- End plate of a cutter's moving bridge. One design serves both ends; 400 a year.
- Datum: y = 0 midway between two guide blocks, z = 0 on their rail.
- Blocks: at y ±60, each with four M5, 36 (y) x 32 (z).
- Reducer, opposite face: axis y -80, z -68; pilot 60, four M6 on a 70 circle. Its pinion meshes upward and needs ±0.6 of setting.
- Bridge seat: z 73; M6 at y -80, -20, 113; 6 mm dowels at y -105, 55.
- Stop blocks: M6 at y ±106, z ±17.
- Pinion guard: 4.2 screws at y -100, -60, z -116.
- Switch: M3 at y -14, z -36.5; lead 40 further along y.
- Cover: flanges 260 apart; M4 at z -94, 46.
- Cable bracket, underneath: M5 at y 20, 55.
- Earth screw: M6 at y 75, z 46.
- Loads: 500 N weight, 1,430 N drive peak along y.

Everything here meets a flat face or an edge, so the part is a plain plate, 260 x 197 x 15 mm, milled from 6061 and anodised. It travels with the bridge: the blank weighs 2.1 kg, where steel would weigh 6 kg.

The thickness comes from the top edge. M6 threads run down into it, and 15 mm leaves 4.5 mm of metal on each side.

The reducer's pilot sits in an opening 60 mm wide and 61.2 mm high, and its four screws in slots 1.2 mm longer than wide. The gearbox can thus slide 0.6 mm up or down to set the mesh, while the opening's sides still take the 1,430 N along y.

All holes in the face go straight through and have no counterbores. The plate can therefore be used from either side, and one part serves both ends. The edge threads for cover, seat and cable bracket lie on the plate's middle plane for the same reason. Anodising insulates, so the earth screw's thread and a spot 16 mm across round it are masked, on both faces.

The part in FreeCAD (millimetres):

```python
"""Upright."""

import math
import FreeCAD as App
import Part
from FreeCAD import Vector

BEAM_Y = 1675
BEAM_Z = 857
X_RAIL_Z = 764
X_BLOCK_SPAN = 120
UPRIGHT_T = 15
UPRIGHT_L = 260
UPRIGHT_Z = 640
SADDLE_T = 20
UPRIGHT_Y = BEAM_Y + 117
MODULE = 1.5
PINION_TEETH = 30
PINION_R = MODULE * PINION_TEETH / 2
X_PINION_Y = UPRIGHT_Y - 80
X_PINION_Z = 696
X_MESH_SET = 0.6
PITCH = {3: 0.5, 4: 0.7, 5: 0.8, 6: 1, 8: 1.25, 10: 1.5, 12: 1.75, 20: 2.5}
CLEAR = {3: 3.4, 4: 4.5, 5: 5.5, 6: 6.6, 8: 9, 10: 11, 14: 15.5}
TIGHT = -0.01
UP = Vector(0, 0, 1)
DOWN = Vector(0, 0, -1)
RIGHT = Vector(1, 0, 0)
SIDES = (-1, 1)


def about(size):
    return -size / 2, size / 2


def grid(xs, ys, zs):
    return [(x, y, z) for x in xs for y in ys for z in zs]


def circle(d, angles):
    return [(d / 2 * math.cos(math.radians(a)), d / 2 * math.sin(math.radians(a))) for a in angles]


def moved(points, x=0, y=0, z=0):
    return [(p[0] + x, p[1] + y, p[2] + z) for p in points]


def drill(points, way, d, depth):
    return [Part.makeCylinder(d / 2, depth, Vector(*p), way) for p in points]


def tap(points, way, m, depth):
    """Blind threads, with the core hole two pitches deeper and the drill's point."""
    core, floor = round(m - PITCH[m], 1), depth + 2 * PITCH[m]
    cutters = []
    for p in points:
        mouth = Vector(*p)
        thread = Part.makeCylinder(m / 2, depth, mouth, way)
        hole = Part.makeCylinder(core / 2, floor - depth, mouth + way * depth, way)
        point = Part.makeCone(core / 2, 0, 0.3 * core, mouth + way * floor, way)
        cutters.append(thread.fuse([hole, point]))
    return cutters


def slots(centres, length, width, span):
    """Upright slots at (y, z), cut along x."""
    r, h = width / 2, (length - width) / 2
    cutters = []
    for y, z in centres:
        a, b = Vector(span[0], y + r, z - h), Vector(span[0], y + r, z + h)
        c, d = Vector(span[0], y - r, z + h), Vector(span[0], y - r, z - h)
        wire = Part.Wire([
            Part.LineSegment(a, b).toShape(),
            Part.Arc(b, Vector(span[0], y, z + h + r), c).toShape(),
            Part.LineSegment(c, d).toShape(),
            Part.Arc(d, Vector(span[0], y, z - h - r), a).toShape(),
        ])
        cutters.append(Part.Face(wire).extrude(RIGHT * (span[1] - span[0])))
    return cutters


X_BLOCK_L, STRIKER_T = 78, 12
STRIKER_Y = (X_BLOCK_SPAN + X_BLOCK_L) / 2 + 1
RACK_HOLE = 9
X_RACK_Z = X_PINION_Z + PINION_R
GUIDES = {20: (20, 17.5, 5, 44, X_BLOCK_L, 30, 32, 36, 5), 15: (15, 15, 4, 34, 61, 28, 26, 26, 4), 12: (12, 8, 3, 27, 35, 13, 20, 15, 3)}


def block_holes(size):
    return grid(about(GUIDES[size][6]), about(GUIDES[size][7]), [GUIDES[size][5]])


REDUCERS = {80: (60, 70, 6, 20, 44, 75), 60: (40, 52, 5, 14, 41, 82)}


def reducer_holes(size):
    return circle(REDUCERS[size][1], (45, 135, 225, 315))


UPRIGHT_H = BEAM_Z - SADDLE_T - UPRIGHT_Z
X_BLOCK_HOLES = [(0, c + dy, X_RAIL_Z - UPRIGHT_Z + dz) for c in about(X_BLOCK_SPAN) for dz, dy, _ in block_holes(20)]
SADDLE_SCREW_YS, SADDLE_DOWEL_YS, HOOD_SCREW_ZS, CHAIN_BRACKET_YS = (-80, -20, 113), (-105, 55), (30, 170), (20, 55)
X_SWITCH, UPRIGHT_EARTH = (-14, X_RACK_Z + RACK_HOLE - UPRIGHT_Z), (75, 170)
STRIKER_SCREW_ZS = about(34)
DOWEL_OUT = 8
GUARD_SCREWS = grid([0], about(40), [-48])  # from the pinion's axis
CLOSE_M6 = 6.4


def make_upright():
    """The same on both sides; the origin is under its middle, on the lower edge, 124 below the brief's z = 0."""
    face, axis = -UPRIGHT_T / 2, (X_PINION_Y - UPRIGHT_Y, X_PINION_Z - UPRIGHT_Z)
    plate = Part.makeBox(UPRIGHT_T, UPRIGHT_L, UPRIGHT_H, Vector(face, -UPRIGHT_L / 2, 0))
    cutters = drill(moved(X_BLOCK_HOLES, x=face), RIGHT, CLEAR[5], UPRIGHT_T)
    cutters += slots([axis], REDUCERS[80][0] + 2 * X_MESH_SET, REDUCERS[80][0], about(UPRIGHT_T))
    cutters += slots([(axis[0] + u, axis[1] + v) for u, v in reducer_holes(80)], CLOSE_M6 + 2 * X_MESH_SET, CLOSE_M6, about(UPRIGHT_T))
    cutters += drill(moved(GUARD_SCREWS, face, *axis), RIGHT, CLEAR[4], UPRIGHT_T)
    cutters += drill(grid([face], about(2 * STRIKER_Y + STRIKER_T), [X_RAIL_Z - UPRIGHT_Z + z for z in STRIKER_SCREW_ZS]), RIGHT, CLEAR[6], UPRIGHT_T)
    cutters += drill(grid([0], SADDLE_DOWEL_YS, [UPRIGHT_H]), DOWN, 6 + TIGHT, 20 - DOWEL_OUT)
    cutters += drill([(face, *X_SWITCH)], RIGHT, 3, UPRIGHT_T)
    cutters += drill([(face, X_SWITCH[0] + 40, X_SWITCH[1])], RIGHT, 12, UPRIGHT_T)
    cutters += drill([(face, *UPRIGHT_EARTH)], RIGHT, 6, UPRIGHT_T)
    cutters += tap(grid([0], SADDLE_SCREW_YS, [UPRIGHT_H]), DOWN, 6, 14)
    cutters += tap(grid([0], CHAIN_BRACKET_YS, [0]), UP, 5, 12)
    for s in SIDES:
        cutters += tap(grid([0], [s * UPRIGHT_L / 2], HOOD_SCREW_ZS), Vector(0, -s, 0), 4, 9)
    return plate.cut(cutters).removeSplitter()


result = make_upright()
Part.show(result)
```
